Step one of a wheel drive for a robot vacuum cleaner: take the motor's turn and pass it on, slowed, to the second gear. The drive runs in grease in a closed case.

Datum: the case's back face, z toward its lid. The part spins freely on a fixed steel pin, 2 mm thick, between bosses at z = 2.1 and 12.3.

- Motor pinion: acetal, 12 teeth, module 0.5, 20 degrees, profile shift +0.35, 12 mm from the pin, z = 2 to 7.
- Second gear: acetal, 12 mm from the pin on the other side. Its wheel has 36 teeth, module 0.5, shift −0.35, z = 5.1 to 8.1; beyond that its own pinion begins. Below its wheel its hub is 4.4 mm thick.

The motor gives at most 0.0094 N m, and turns at up to 7,000 rpm. Two go into each machine, so 200,000 a year.

The centre distances fix the teeth: a wheel of 36 for the motor's pinion, and a pinion of 12 for the second gear, so the speed falls to a third.

Both neighbours are acetal. Nylon 6 against acetal wears less than acetal on itself, so this gear is nylon, moulded in one piece.

The wheel is 2.5 mm wide, from z = 2.2 to 4.7, and passes 0.4 mm below the second gear's wheel. The pinion follows up to z = 8.3 and covers that wheel's full face. At the motor's limit it passes 0.028 N m on a 3 mm radius, or 9.4 N. Over 3 mm of face that is about 21 MPa at the tooth root.

Twelve teeth would be undercut without a profile shift of at least 0.30; the pinion has 0.35 and the wheel −0.35. A 4.4 mm hub runs on to z = 12.1 and keeps the gear upright on its pin, in a 2.1 mm bore.

CAD program (CadQuery, mm):

```python
"""First gear."""

from math import acos, cos, degrees, pi, radians, sin, tan
import cadquery as cq

RIB_DRAFT = 0.6
WHEEL_STAGES = [(0.5, 12, 36), (0.5, 12, 36), (0.6, 13, 37), (0.7, 12, 30)]
GEAR_SHIFT, GEAR_FROM, GEAR_TO = 0.35, 2.2, 12.1
GEAR_PLANES = [(2.2, 4.7), (5.1, 8.1), (8.5, 11.8)]


def polar(r, angle):
    return r * cos(radians(angle)), r * sin(radians(angle))


def teeth(module, count, shift, z0, z1):
    """Involute spur gear, 20 degrees, thinned by a tenth of the module, with a tooth on +x."""
    pressure, pitch = radians(20), module * count / 2
    base, root, tip = pitch * cos(pressure), pitch + module * (shift - 1.25), pitch + module * (shift + 0.95)

    def half(r):
        roll = acos(min(base / r, 1))
        return degrees(module * (pi / 2 + 2 * shift * tan(pressure) - 0.1) / (2 * pitch) + tan(pressure) - pressure - tan(roll) + roll)

    waist = (base + tip) / 2
    outline = cq.Workplane("XY", origin=(0, 0, z0))
    for k in range(count):
        at = 360 * k / count
        start = polar(root, at - half(base))
        outline = outline.lineTo(*start) if k else outline.moveTo(*start)
        outline = (
            outline.lineTo(*polar(base, at - half(base)))
            .threePointArc(polar(waist, at - half(waist)), polar(tip, at - half(tip)))
            .lineTo(*polar(tip, at + half(tip)))
            .threePointArc(polar(waist, at + half(waist)), polar(base, at + half(base)))
            .lineTo(*polar(root, at + half(base)))
        )
    return outline.close().extrude(z1 - z0)


def pinion_of(stage, z0, z1):
    return teeth(stage[0], stage[1], GEAR_SHIFT, z0, z1)


def wheel_of(stage, z0, z1):
    return teeth(stage[0], stage[2], -GEAR_SHIFT, z0, z1)


stage = 0
wheel_span = GEAR_PLANES[0]
pinion_span = (GEAR_PLANES[0][1], GEAR_PLANES[1][1] + 0.2)

gear = (
    cq.Workplane("XY", origin=(0, 0, GEAR_FROM))
    .circle(4.4 / 2)
    .extrude(GEAR_TO - GEAR_FROM, taper=RIB_DRAFT)
    .union(wheel_of(WHEEL_STAGES[stage], *wheel_span))
    .union(pinion_of(WHEEL_STAGES[stage + 1], *pinion_span))
    .faces("<Z")
    .workplane(origin=(0, 0, 0))
    .hole(2.1)
)

# A chamfer on the lower mouth of the bore
gear = gear.edges(cq.selectors.NearestToPointSelector((0, 0, GEAR_FROM))).chamfer(0.3)

result = gear
```
